The control box on a driverless truck has a floor of 2 mm steel sheet, 656 mm wide and 1,465 mm above the ground. It needs a stiff member under its front edge, at a height where people grab hold to steady themselves. Allow 300 N at the middle, in any direction. Two side members, with outer faces 668 mm apart, run back from its ends under the same floor and butt against its rear face. Hands will touch it, so no sharp edges. It is welded to the box and painted with it. One a truck, 200 a year.

The pull can come from any side, so a closed square section is the sensible choice, and it lies flat against the floor for welding. Drawn square tube in mild steel comes with rounded corners, 3 mm here, which suits hands. It only has to be sawn to length and finished at its ends.

I use 20 x 20 x 2 mm. Taken as a bar that rests only at the box's sides, 652 mm apart, it bends a little over 1 mm under 300 N, at about 70 MPa. The welded floor makes it stiffer still.

The length is 668 mm, so that it reaches the side members' outer faces and the corners lie flush. Its open ends lie at the box's sides, where hands reach them, and a saw leaves their edges sharp. Before welding, these edges are therefore rounded by 0.5 mm, inside and out; after painting, each end is closed with a push-in plastic plug for 20 x 20 x 2 mm tube, two a truck. It has no holes: the welds hold it, and nothing is fastened to it.

CAD program (build123d, mm):

```python
"""Front sill."""

from build123d import *

SILL = 20
SILL_WALL = 2
SILL_HALF = 334
END_ROUND = 0.5  # hands reach the sawn ends; a plug closes each after painting
CUT = Mode.SUBTRACT


def slab(outline, t, plane=Plane.XY, r=0, mode=Mode.ADD):
    """A polygon, its corners rounded, from the plane up by t."""
    with BuildSketch(plane) as sketch:
        Polygon(*outline, align=None)
        if r:
            fillet(sketch.vertices(), r)
    extrude(sketch.sketch, amount=t, dir=plane.z_dir, mode=mode)


def rect(x0, x1, y0, y1):
    return [(x0, y0), (x1, y0), (x1, y1), (x0, y1)]


def pad(w, h, z0, z1, r=0, centre=(0, 0), plane=Plane.XY, mode=Mode.ADD):
    slab(rect(centre[0] - w / 2, centre[0] + w / 2, centre[1] - h / 2, centre[1] + h / 2), z1 - z0, plane.offset(z0), r, mode)


length = 2 * SILL_HALF

with BuildPart() as sill:
    pad(SILL, SILL, 0, length, SILL_WALL + 1)
    pad(SILL - 2 * SILL_WALL, SILL - 2 * SILL_WALL, 0, length, 1, mode=CUT)
    for end in (0, -1):
        fillet(sill.edges().group_by(Axis.Z)[end], END_ROUND)

result = sill.part
```
